Pushing this button frees a pressing die from its steel holder. The holder is 22 mm thick; call its mid-plane zero and the thumb's side negative. A 7 mm bore runs from −11 to +9.5 mm, and a 3 mm hole goes on through to +11 mm. At zero a 5 mm ball moves square to the button's axis. While it locks the die, its centre is 4.9 mm from that axis and it must be backed solidly. To free the die it must be able to move at least 0.8 mm inwards. Letting go must drive the ball out again. A coil spring, 4.8 mm outside, of 0.5 mm wire and 8.3 mm long as fitted, stands on the bore's floor and pushes the button out. Nothing may fall out on site. The load is a thumb's push. Quantity: 4,000 a year.

Everything here is round, so the button is one turned piece. Free-cutting steel, 11SMnPb30, is strong enough for a thumb's load. It is tumbled and blackened.

At rest a 4.76 mm land stands behind the ball and leaves only 0.02 mm of slack. A 3.2 mm push brings a 2.6 mm neck under the ball, which can then sink about 1.0 mm. Between neck and land is a 25 degree cone, so the returning button wedges the ball out instead of jamming against a step.

The 6.9 mm head guides the button and stands 3.5 mm proud, slightly more than its travel. Behind the land a 3.6 mm stem fits inside the spring, and its end meets the bore's floor to stop the push. A 2.9 mm tail passes through the far hole, where an E-clip in a 2.3 mm groove keeps the button in.

CAD program (CadQuery, mm):

```python
"""Die button."""

import cadquery as cq

PLAY = 0.1
HOLDER_T = 22
BUTTON_AT = 27.7
BUTTON_D, BUTTON_PROUD, BUTTON_PUSH, BUTTON_TAIL_D, BUTTON_FLOOR = 7, 3.5, 3.2, 3, HOLDER_T / 2 - 1.5
BUTTON_NECK, BUTTON_CONE = (-6.2, -2.8, 2.6), -0.5  # a cone of 25 degrees leads the ball from the neck on to the land
DIE_BALL_D = 5
DIE_BALL_AT = 22.8
BUTTON_LAND_D, BUTTON_CLIP = 2 * (BUTTON_AT - DIE_BALL_AT) - DIE_BALL_D - 0.04, (2.3, 6, 0.6)
BUTTON = [
    (-HOLDER_T / 2 - BUTTON_PROUD, BUTTON_D - 0.9),
    (-HOLDER_T / 2 - BUTTON_PROUD + 0.4, BUTTON_D - PLAY),
    (BUTTON_NECK[0], BUTTON_D - PLAY),
    (BUTTON_NECK[0], BUTTON_NECK[2]),
    BUTTON_NECK[1:],
    (BUTTON_CONE, BUTTON_LAND_D),
    (1.2, BUTTON_LAND_D),
    (1.2, 3.6),
    (BUTTON_FLOOR - BUTTON_PUSH, 3.6),
    (BUTTON_FLOOR - BUTTON_PUSH, BUTTON_TAIL_D - PLAY),
    (HOLDER_T / 2 + 1.8, BUTTON_TAIL_D - PLAY),
    (HOLDER_T / 2 + 2, BUTTON_TAIL_D - 0.5),
]
BUTTON_GROOVE = (HOLDER_T / 2, HOLDER_T / 2 + BUTTON_CLIP[2] + 0.1, BUTTON_CLIP[0])


def turned(shape):
    """The solid of revolution under a turned shape."""
    points = [(0, shape[0][0]), *[(d / 2, at) for at, d in shape], (0, shape[-1][0])]
    return cq.Workplane("XZ").polyline(points).close().revolve(360, (0, 0), (0, 1))


def groove(start, end, d):
    return cq.Workplane("XY", origin=(0, 0, start)).circle(30).circle(d / 2).extrude(end - start)


button = turned(BUTTON).cut(groove(*BUTTON_GROOVE))

result = button
```
